When a foot pedal rocks, this part turns a potentiometer through a small nylon pinion. The datum is the 3 mm steel pin it hangs from, between two treadle lugs 7 mm apart.

The pinion has module 0.6, 13 teeth, a 20 degree pressure angle and 8 mm width. Its profile shift is +0.4 module, which sets its axis 0.24 mm further from the rack's pitch line than its 3.9 mm pitch radius. At rest its axis is 27 mm below the pin and 8.24 mm toward the toe. As the pedal moves, the point of mesh travels from 24.2 to 40.9 mm below the pin, and the part swings about 3 degrees. A nylon loop can be set against its back to keep it in mesh. It passes through a window 12 mm wide, reaching 8 mm in front of the pin and 7 mm behind. At the lowest point a steel plate lies 45 mm below the pin. The load is only the pot's drag, a few newtons. 10,000 a year.

Light load, sliding teeth and a nylon mate suit acetal: two unlike plastics run well together, and a moulding brings eye and teeth in one shot.

The pitch line lies 4.1 mm in front of the pin. Nineteen tooth gaps run from about 10 to 44 mm below it, so both ends of the travel are covered. It ends 44 mm below the pin, which clears the plate by 1 mm at the lowest point. A gap faces the pinion at rest, so the two go together there.

The body is 6 mm wide, which leaves 0.5 mm to each lug and keeps it inside the pinion's 8 mm. The eye is bored 3.2 mm so that it swings freely. The back is a plain flat for the loop to bear on.

It is moulded on its side. A long slot, 2 mm deep from each face, leaves a 2 mm web and walls of about 1.7 mm, so the bar has no thick core to sink. A small blind hole does the same for the neck.

CAD program (FreeCAD, mm):

```python
"""Rack. Hangs from its pin along -y, teeth toward -x; a tooth gap faces the pinion."""

import FreeCAD as App
import Part
from FreeCAD import Vector
from math import pi, radians, tan

DRAFT = 1.5
RACK_Z = 59
RACK_PIN_D = 3
RACK_PITCH_LINE, RACK_BACK = -4.1, 1.7  # from the rack pin
RACK_L = 44
RACK_W = 6
RACK_GAPS = 19
MODULE = 0.6
PRESSURE = radians(20)
POT_Z = 32

pitch, root, mesh = pi * MODULE, RACK_PITCH_LINE + 1.25 * MODULE, POT_Z - RACK_Z
bottom = -RACK_W / 2
bar = Part.makeBox(
    RACK_BACK - RACK_PITCH_LINE + MODULE,
    RACK_L,
    RACK_W,
    Vector(RACK_PITCH_LINE - MODULE, -RACK_L, bottom),
)
rack = Part.makeCylinder(3.5, RACK_W, Vector(0, 0, bottom)).fuse(bar).removeSplitter()

wide, narrow = [pitch / 4 + k * MODULE * tan(PRESSURE) for k in (1.25, -1.25)]
outline = [
    Vector(root - 2.5 * MODULE, -wide, bottom),
    Vector(root, -narrow, bottom),
    Vector(root, narrow, bottom),
    Vector(root - 2.5 * MODULE, wide, bottom),
]
gap = Part.Face(Part.makePolygon(outline + outline[:1])).extrude(Vector(0, 0, RACK_W))
gaps = [
    gap.translated(Vector(0, mesh + (i - (RACK_GAPS - 1) / 2) * pitch, 0))
    for i in range(RACK_GAPS)
]
rack = rack.cut(gaps)
rack = rack.cut(Part.makeCylinder((RACK_PIN_D + 0.2) / 2, RACK_W, Vector(0, 0, bottom)))

# cored from both sides
core_x, core_y, depth = (root + RACK_BACK) / 2, -RACK_L / 2 - 4, 2
r_open = 1.7 / 2
r_floor = r_open - depth * tan(radians(DRAFT))
reach = (RACK_L - 11) / 2 - r_open  # from the middle to the centre of each round end
section = [
    Vector(core_x - r_open, core_y - reach, bottom),
    Vector(core_x + r_open, core_y - reach, bottom),
    Vector(core_x + r_floor, core_y - reach, bottom + depth),
    Vector(core_x - r_floor, core_y - reach, bottom + depth),
]
middle = Part.Face(Part.makePolygon(section + section[:1])).extrude(Vector(0, 2 * reach, 0))
end = Part.makeCone(
    r_open, r_floor, depth, Vector(core_x, core_y + reach, bottom), Vector(0, 0, 1), 180
)
other_end = end.rotated(Vector(core_x, core_y, 0), Vector(0, 0, 1), 180)
core = middle.multiFuse([end, other_end]).removeSplitter()
rack = rack.cut(core).cut(core.mirror(Vector(0, 0, 0), Vector(0, 0, 1)))

# and its neck from the far side
neck = Part.makeCone(
    1.7,
    1.5,
    RACK_W / 2,
    Vector((RACK_PITCH_LINE - MODULE + RACK_BACK) / 2, -5, bottom),
    Vector(0, 0, 1),
)
rack = rack.cut(neck)

result = rack.removeSplitter()
Part.show(result)
```
